After winding, a motor armature of about 10 kg is balanced for 2,000 rpm by cutting metal away, and nothing else at the commutator end may be cut. This part supplies that metal: at least 300 g mm must be removable at any angle. It sits on a plain ground seat, 30.03 h7, and turns with the shaft. Datum is the rear end of the commutator's steel bush, which it may touch; live copper bars end 3 mm in front of that. A fixed wall stands 9 mm behind the datum, and brush parts stand outside 68 mm diameter. It must not shift under the cutter or in service, at up to about 125 °C. One per motor, 2,000 motors a year.

Dense, easily cut metal far from the axis does the most here, so it is a plain steel ring, turned from tube in a free-cutting grade. It is 58 across and 7 long, which leaves 2 mm to the wall. A flat milled 9 deep removes 261 mm² x 7 mm, about 14 g, with its centre 23.7 from the axis: some 340 g mm. That still leaves 5 mm of ring over the shaft. The bore is 29.96 H7; on the 30.03 h7 seat it is 0.02 to 0.07 tight at any pairing, so it needs no key or screw that would itself upset the balance. All edges are chamfered by 0.5, and either end can lead onto the shaft.

CAD program (OpenSCAD, mm):

```openscad
// Rear balancing ring.

$fn = 192;

lead_in = 0.5;
rear_balance = [58, 30];                // outer diameter, seat diameter
balance_l = 7;
press = 0.03;
ring_press = 0.07;                      // interference of the rings that sit on plain seats, H7/h7


// The commutator's steel bush shares the ring's seat, so the ring's extra interference comes off its bore.
function ring_bore(seat) = seat + press - ring_press;


module pressed_ring(outer, seat, length) {
    ro = outer / 2;
    ri = ring_bore(seat) / 2;

    rotate_extrude()
        polygon([
            [ri + lead_in, 0],
            [ro - lead_in, 0],
            [ro, lead_in],
            [ro, length - lead_in],
            [ro - lead_in, length],
            [ri + lead_in, length],
            [ri, length - lead_in],
            [ri, lead_in]
        ]);
}


pressed_ring(rear_balance[0], rear_balance[1], balance_l);
```
